Design the rear terminal cover of a 415 V panel socket, 100,000 a year. Depths are from the socket's mouth; angles run anticlockwise from the right, seen from the front.

It seats on a floor at depth 51.5, inside a 48 mm ring, and must pass a 56 mm panel hole and end before depth 83. Four insulating spigots enter it to depth 54.5 on a 25 mm circle: 15 mm for earth at 270°, 13 mm for the phases at 0°, 90° and 180°. Inside them brass pillars, 12 and 10 mm, end at depth 72. Each has a flat 1.4 mm deep on its last 6 mm, 90° anticlockwise from its clamping screws, and must not turn.

Wires of 2.5 to 10 mm² enter from behind into 5 mm bores at radius 11, countersunk to 5.8 mm. M4 × 8 set screws clamp them radially from outside at depths 62 and 68, and must not fall out. Two 2.9 mm screws arrive from the front at radius 20.5, 130° and −45°, reaching depth 62.5. A plug pushes with 150 N. Flame-retardant.

The push and the screw threads ask for a stiff plastic that creeps little: PA6-GF30 V0, injection moulded with a straight pull. That pull shapes everything here.

The terminal screws stand in slots 5.4 mm wide that open toward the seating face, so they need no slides. The outer wall narrows each slot to 3.9 mm or less: a driver passes, a 4 mm screw does not.

Four towers hold the pillars. A ledge in each pocket meets the pillar's flat and stops it turning. Sockets of 13.3 and 15.3 mm take the spigots, so earth fits only on earth. Funnels lead the strands from 8 mm down to 5.3 mm at the wire bore.

The back is cored to walls of 1.5 to 2.1 mm, thinning to 1.1 mm at the mouths of the funnels and round the deep ends of the spigots' sockets, and the piece ends at depth 77. Two bosses with 2.4 mm pilot holes take 11 mm of each screw.

CAD program (CadQuery, mm):

```python
"""Cover. The socket's mouth is at z = 0 and z points to the user, so depths run along -z; y is up."""

from math import cos, radians, sin, tan
import cadquery as cq

DRAFT, WALL = 0.6, 2.5
SLOPE = tan(radians(DRAFT))
POLE_R = 12.5
PHASE_PIN, EARTH_PIN = 6, 8
POLES = {0: PHASE_PIN, 90: PHASE_PIN, 180: PHASE_PIN, 270: EARTH_PIN}
FACE = 3
FLOOR = FACE + 46  # front of the floor that the cover seats on
FLOOR_BACK = FLOOR + WALL
SLEEVE_END, FLOAT = 72, 0.2
PILLAR = 4
WIRE_D = 5
WIRE_OFF = 1.5  # off centre, which leaves the screws one diameter of thread
FLAT, FLAT_LONG = 1.4, 6  # a flat keys the pillar in the cover
CLAMP_D = 4
CLAMPS = (4, 10)
SPIGOT = 7
POCKET = 4.8
CHAMBER_END, FIT = FLOOR_BACK + 3, 0.15  # the spigots pass the floor and lap into the cover
SCREW_R, SCREW_D, SCREW_LONG, SCREW_HOLE, PILOT = 20.5, 2.9, 16, 3.2, 2.4
SCREW_ANGLES = 130, -45
COVER_R, COVER_BACK = 23.8, 77
COVER_WALL, SCREW_SLOT, DRIVER_SLOT = 1.8, CLAMP_D + 1.4, 3.9


def polar(radius, angle):
    return radius * cos(radians(angle)), radius * sin(radians(angle)), 0


def turned(*profile):
    """A round body from (radius, depth) corners."""
    return (
        cq.Workplane("XZ")
        .polyline([(r, -depth) for r, depth in profile])
        .close()
        .revolve(360, (0, 0, 0), (0, 1, 0))
    )


def post(radius, root, tip):
    """A round post or core pin that narrows by the draft from its root to its tip."""
    return turned((0, root), (radius, root), (radius - abs(tip - root) * SLOPE, tip), (0, tip))


def screw_slots():
    """The terminal screws stand in these slots of the cover, captive behind lips that pass only a screwdriver."""
    depth = SLEEVE_END - CLAMPS[0] + SCREW_SLOT / 2 - FLOOR_BACK
    return (
        cq.Workplane("YX", origin=(0, 0, -FLOOR_BACK))
        .polarArray(POLE_R, 0, 360, 4)
        .rect(COVER_R - COVER_WALL - POLE_R, SCREW_SLOT, centered=(False, True))
        .extrude(depth, taper=DRAFT)
        .polarArray(POLE_R, 0, 360, 4)
        .rect(POLE_R, DRIVER_SLOT, centered=(False, True))
        .extrude(depth, taper=DRAFT)
    )


def cover_hollow():
    """The room behind the cover's plate, round its terminal towers and screw bosses."""
    plate = FLOOR_BACK + WALL
    hoods = (
        cq.Workplane("YX", origin=(0, 0, -plate))
        .polarArray(POLE_R, 0, 360, 4)
        .rect(POLE_R, SCREW_SLOT + 2 * COVER_WALL, centered=(False, True))
        .extrude(SLEEVE_END + 0.5 - plate, taper=DRAFT)
    )
    hollow = post(COVER_R - COVER_WALL, COVER_BACK, plate).cut(hoods)
    for angle, pin in POLES.items():
        foot, tower = (pin + SPIGOT) / 2 + 1.3, (pin + POCKET) / 2 + 1.5
        hollow = hollow.cut(
            turned((0, plate), (foot, plate), (foot - 0.1, CHAMBER_END + 1), (tower, CHAMBER_END + 2),
                   (tower - 0.2, SLEEVE_END + COVER_WALL), (0, SLEEVE_END + COVER_WALL))
            .translate(polar(POLE_R, angle))
        )
    collar = post(WIRE_D + 0.1, SLEEVE_END + COVER_WALL, COVER_BACK)
    for angle in POLES:  # a collar round each wire entry
        hollow = hollow.cut(collar.translate(polar(POLE_R - WIRE_OFF, angle)))
    boss = post(SCREW_D + 0.4, plate, FLOOR_BACK + SCREW_LONG - 2)
    for angle in SCREW_ANGLES:
        hollow = hollow.cut(boss.translate(polar(SCREW_R, angle)))
    return hollow


# A plate with a skirt, four terminal towers and two screw bosses; it closes only with earth on earth
cover = (
    post(COVER_R, FLOOR_BACK, COVER_BACK)
    .faces("<Z").edges().fillet(0.5)
    .cut(cover_hollow())
    .cut(screw_slots())
)
for angle, pin in POLES.items():
    socket, r, step = (pin + SPIGOT) / 2 + FIT, (pin + POCKET) / 2, CHAMBER_END + FLOAT
    key = (
        cq.Workplane("XY", origin=(0, (pin + PILLAR) / 2 - FLAT + FLOAT, -SLEEVE_END))
        .rect(2 * EARTH_PIN, 2 * FLAT, centered=(True, False))
        .extrude(FLAT_LONG - 1, taper=4)
    )
    pocket = turned((0, FLOOR_BACK), (socket + 0.4, FLOOR_BACK), (socket, FLOOR_BACK + 0.6), (socket - 0.03, step),
                    (r + 0.4, step), (r, step + 1), (r - 0.2, SLEEVE_END), (0, SLEEVE_END)).cut(key)
    cover = cover.cut(pocket.translate((POLE_R, 0, 0)).rotate((0, 0, 0), (0, 0, 1), angle))

funnel = turned((0, SLEEVE_END), (WIRE_D / 2 + FIT, SLEEVE_END), (WIRE_D / 2 + 1.2, SLEEVE_END + 2),
                (WIRE_D / 2 + 1.5, COVER_BACK), (0, COVER_BACK))
for angle in POLES:  # each funnel ends inside the wire bore's countersink
    cover = cover.cut(funnel.translate(polar(POLE_R - WIRE_OFF, angle)))

pilot = post(PILOT / 2, FLOOR_BACK, FLOOR_BACK + SCREW_LONG - 4)
lead_in = turned((0, FLOOR_BACK), (SCREW_HOLE / 2, FLOOR_BACK), (0, FLOOR_BACK + SCREW_D))
for angle in SCREW_ANGLES:
    cover = cover.cut(pilot.translate(polar(SCREW_R, angle))).cut(lead_in.translate(polar(SCREW_R, angle)))

result = cover
```
